A fixture plate carries an engine module. On each side an arm slopes out and down to a shelf. This part stands on the plate and holds the arm's inner end. The datum is the plate's top at its side edge.

- The arm is a 50 × 50 mm hollow section, sloping 20° down and outwards. Its middle meets the upright plane over the edge at 62 mm height.
- A long beam, 60 mm high, lies on the plate and leaves 90 mm to the edge.
- A cover plate 6 mm thick sits on the side that faces the vehicle's front, with four 6.6 mm holes at 24 × 52 mm, centred 47.5 mm up. It must come off from the front only.
- The shelf carries 1.5 kN, 325 mm outside the edge.
- 120 a year, to be welded in a jig.

The arm's sloping end is 50 / cos 20° = 53 mm high and reaches up to 89 mm. A piece 95 mm tall takes the whole end and leaves 6 mm above it for the weld.

I stand a length of 60 × 60 × 6 mm hollow section on end, flush with the plate's edge. It fits the 90 mm strip and leaves 30 mm to the long beam. That is too narrow for a welding torch: beside a beam 60 mm high it could lean 27° at most, and a fillet wants about 45°. So this part is welded to the plate first and the long beam after it, whose own seam skips the 60 mm beside this part. The load's lever to its middle is 355 mm, so its foot sees 1.5 kN × 355 mm = 533 N m, or about 28 MPa in S235.

The load would allow a thinner wall, but the cover plate's four M6 screws can be reached only from the front. They need threads in the wall itself, and 6 mm gives them one diameter.

Sawing square at both ends, then drilling and tapping one face in a jig, is all the work there is. A solid block would weigh about three times as much for nothing.

The model, in build123d:

```python
"""Arm root, drawn lying down about its own middle: +y is up on the plate, and the tapped face, +z, looks to the vehicle's front.

The origin is 47.5 above the plate's top and 30 inside its edge.
"""

from build123d import *

SQUARE = (60, 60, 6)
ROOT_HEIGHT = 95
ROOT_SCREWS = tuple((x, y) for x in (-12, 12) for y in (-26, 26))
UP = (0, 0, 1)
DOWN = (0, 0, -1)
RIGHT = (1, 0, 0)
BACK = (0, 1, 0)
CUT = Mode.SUBTRACT
ON_BASE = (Align.CENTER, Align.CENTER, Align.MIN)


def aim(at, way):
    """A place at a point, with its z along a direction."""
    return Plane(at, x_dir=BACK if abs(way[0]) > 0.9 else RIGHT, z_dir=way).location


def on(z, points):
    return [(x, y, z) for x, y in points]


def rods(d, length, points, way=UP, mode=Mode.ADD):
    with Locations(*[aim(p, way) for p in points]):
        Cylinder(d / 2, length, align=ON_BASE, mode=mode)


def drill(d, depth, points, way=DOWN):
    rods(d, depth, points, way, CUT)


def hollow_section(size, plane=Plane.XY):
    w, h, wall = size
    with BuildSketch(plane) as section:
        RectangleRounded(w, h, 2 * wall)
        RectangleRounded(w - 2 * wall, h - 2 * wall, wall, mode=CUT)
    return section.sketch


def beam(size, length):
    """A hollow section along y, evenly about the origin."""
    extrude(hollow_section(size, Plane.XZ.offset(-length / 2)), length)


with BuildPart() as part:
    beam(SQUARE, ROOT_HEIGHT)
    drill(6, SQUARE[2], on(SQUARE[1] / 2, ROOT_SCREWS))

result = part.part
```
